The legs of our walking robot are thin square tubes with plates bolted to their sides. Design the insert that gives those screws something to bite on and keeps the walls from being crushed. One insert should suit every joint; the machine takes six a year.

The tube's bore is 21.2 mm square. From the tube's end, M4 screws come in from both sides on the centre line: at 15 and 28 mm at a hip, at 6 and 28 mm at a knee. Round each of them is a hollow dowel, 6 mm outside, which passes through the wall and must stop against the insert. On some tubes two M3 bolts also cross from front to back, 21.5 mm from the end and 6 mm either side of the middle.

The dowels carry the joint's torque into the tube, so the insert sees mainly clamping. It has to slide in by hand, and it should be light.

The screws pull on two opposite walls, so the plug must be full width there and can be slim elsewhere. It is milled from 6061, 20.8 mm across, which leaves 0.4 mm in the bore to slide in by hand. The two sides that face the screws stay flat over the whole length; they support the walls and give each dowel its stop.

In the other direction the plug narrows to 11 mm between two 3 mm lands, which keep it square in the tube. This takes out metal that the M4 screws don't need. The two M3 bolts get no support from it, though: the front and back walls stand 5.1 mm clear of the waist, and at an M3's usual 1 N m or so the nuts can bend the 1.9 mm wall. They hold only a light sensor bar, so tighten them to 0.3 N m, about 500 N each, and secure them with threadlocker.

Three M4 threads at 6, 15 and 28 mm run right through and serve hips and knees from both sides. The two 3.2 mm bolt holes cross at 21.5 mm, with 2.9 mm of metal left to the nearest thread. The length is 34 mm, 6 mm past the last screw. A 1 mm lead-in helps it into the tube.

CAD program (build123d, mm):

```python
"""Tube plug."""

from build123d import *

CLEAR = {3: 3.2, 4: 4.3, 5: 5.3, 6: 6.4}
PLUG = 20.8
PLUG_L = 34
PLUG_WAIST = (11, 3, 4.5)  # width, land at each end, radius
PLUG_HOLES = (6, 15, 28)  # from the tube's end
PLUG_BOLT = (6, 21.5)  # to each side, and from the tube's end
BOTTOM = (Align.CENTER, Align.CENTER, Align.MIN)
X = (1, 0, 0)
NZ = (0, 0, -1)


def cross(a):
    return [(-a, 0), (a, 0)]


def both_sides(points):
    """The corners of an outline that is symmetric about its upright axis, from those on its right."""
    return [*points, *((-x, y) for x, y in reversed(points))]


def hole(mouths, way, d, depth, lead=0):
    """Plain holes from their mouths along way, with a lead-in."""
    with Locations(*(Plane(origin=m, z_dir=way) for m in mouths)):
        Cylinder(d / 2, depth, align=BOTTOM, mode=Mode.SUBTRACT)
        if lead:
            Cone(d / 2 + lead, d / 2, lead, align=BOTTOM, mode=Mode.SUBTRACT)


def waisted(top, bottom):
    """A bar that fits the tube at its ends, with a lead-in, and is slim between them."""
    (waist, land, r), w = PLUG_WAIST, PLUG / 2
    side = [(w - 1, bottom), (w, bottom + 1), (w, bottom + land), (waist / 2, bottom + land), (waist / 2, top - land), (w, top - land), (w, top - 1), (w - 1, top)]
    with BuildSketch() as sketch:
        Polygon(*both_sides(side), align=None)
        fillet([v for v in sketch.vertices() if abs(v.X) < waist / 2 + 0.1], r)
    return sketch.sketch


def plug_outline():
    return waisted(0, -PLUG_L)


with BuildPart() as plug:
    extrude(plug_outline(), PLUG / 2, both=True)
    hole([(0, -h, PLUG / 2) for h in PLUG_HOLES], NZ, 4, PLUG)
    hole([(-PLUG / 2, -PLUG_BOLT[1], z) for z, _ in cross(PLUG_BOLT[0])], X, CLEAR[3], PLUG)

result = plug.part
```
